A band saw's frame slides on two columns 520 mm apart. The right one guides it fully; the left one only stops it turning about the right. This part holds the left column's sleeve in the frame. Origin: the machine's, with the left column's axis at x = -260, y = 200.
- Sleeve: body 75.95 mm across and 48 mm long, under a 122 mm flange. Four shoulder screws with M6 threads 9 mm long hold it, on a 106 mm circle at 45° to the band.
- Band pull closes the frame by an estimated 0.6 mm between the columns. The sleeve needs at least 1 mm of float each way along the band, and no more than 0.05 mm of play across it.
- The frame's plates offer a joint 63 mm to the left of the left column's axis. The slackened idler wheel stops 1 mm short of that plane.
- Load across the band: 2.2 kW / 0.45 m/s = 4.9 kN of cutting pull, 145 mm in front of the columns, gives 4.9 x 145 / 520 = 1.4 kN.
- 300 a year.

The sleeve must be held across the band and free along it, so its seat is a slot. A round bore with 0.05 mm of play would bind when the frame closes by 0.6 mm.

The slot measures 78.5 mm along the band and 76 mm across, with 35 mm corner radii. Round the 75.95 mm sleeve that leaves about 1.27 mm each way along the band and 0.05 mm in all across it. That is all the play allowed across the band, so the slot is milled to 76 +0/-0.02 mm there and the sleeve turned to 75.95 +0.02/-0 mm. The 1.4 kN bears on the slot's flat sides.

The block is S235 plate, plasma-cut and welded to the frame, and painted with it, but for the machined faces: a coat of paint would fill the slot's 0.05 mm of play. Its top is faced, the slot milled and the threads cut only after welding, in one set-up with the seats of the right column's barrel. Weld shrinkage then cannot put the two guides out of line.

It is 48 mm thick, the length of the sleeve's body. The free end is a 122 mm round that backs the whole flange and leaves 23 mm of metal beside the slot. The M6 threads are 12 mm deep for 9 mm of screw.

The part in FreeCAD (millimetres):

```python
"""Sleeve block. Its slot holds the sleeve across the band only, so that the left column just keeps the frame from turning about the right one.

Drawn where it stands in the machine: the left column's axis is at x = -260, y = 200, and the block reaches from z = 768 to 816."""

import math
import FreeCAD as App
import Part
from FreeCAD import Vector

COLUMN_X = 260
COLUMN_Y = 200
BLOCK_Z0 = 768
BLOCK_Z1 = 816
SLEEVE_FLANGE = 122
SLEEVE_PCD = 106
SLEEVE_SEAT = 76
SLEEVE_FLOAT = 2.5
SLEEVE_THREAD = (6, 12)
LEFT_SIDE = -323
PITCHES = {6: 1}


def holes(shape, places, d, start, end):
    along = Vector(0, 0, end - start)
    return shape.cut([Part.makeCylinder(d / 2, along.Length, Vector(x, y, start), along) for x, y in places])


def core_drill(d, pitch):
    return round(d - pitch + 0.01, 1)


def tapped(shape, places, d, start, end):
    """Blind threads from start to end; the core drill goes three pitches further."""
    pitch = PITCHES[d]
    shape = holes(shape, places, d, start, end)
    return holes(shape, places, core_drill(d, pitch), end, end + math.copysign(3 * pitch, end - start))


def about(middle, size):
    return middle - size / 2, middle + size / 2


def polar(r, angle, middle=(0, 0)):
    return middle[0] + r * math.cos(math.radians(angle)), middle[1] + r * math.sin(math.radians(angle))


def circle_of(pcd, count, first=0, middle=(0, 0)):
    return [polar(pcd / 2, first + 360 * k / count, middle) for k in range(count)]


height = BLOCK_Z1 - BLOCK_Z0

# Square on the left, round about the column on the right
y0, y1 = about(COLUMN_Y, 100)
flange_r = SLEEVE_FLANGE / 2
meet_x = -COLUMN_X - math.sqrt(flange_r**2 - (y1 - COLUMN_Y)**2)
lower = Vector(meet_x, y0, BLOCK_Z0)
upper = Vector(meet_x, y1, BLOCK_Z0)
sides = Part.makePolygon([upper, Vector(LEFT_SIDE, y1, BLOCK_Z0), Vector(LEFT_SIDE, y0, BLOCK_Z0), lower])
flange = Part.Arc(lower, Vector(-COLUMN_X + flange_r, COLUMN_Y, BLOCK_Z0), upper).toShape()
seat = Part.Face(Part.Wire(sides.Edges + [flange])).extrude(Vector(0, 0, height))

# Slot for the sleeve
slot_x = about(-COLUMN_X, SLEEVE_SEAT + SLEEVE_FLOAT)
slot_y = about(COLUMN_Y, SLEEVE_SEAT)
slot = Part.makeBox(slot_x[1] - slot_x[0], slot_y[1] - slot_y[0], height, Vector(slot_x[0], slot_y[0], BLOCK_Z0))
slot = slot.makeFillet(35, [e for e in slot.Edges if e.BoundBox.ZLength > height / 2])
seat = seat.cut(slot)

seat = tapped(seat, circle_of(SLEEVE_PCD, 4, 45, (-COLUMN_X, COLUMN_Y)), SLEEVE_THREAD[0], BLOCK_Z1, BLOCK_Z1 - SLEEVE_THREAD[1])

result = seat
Part.show(result)
```
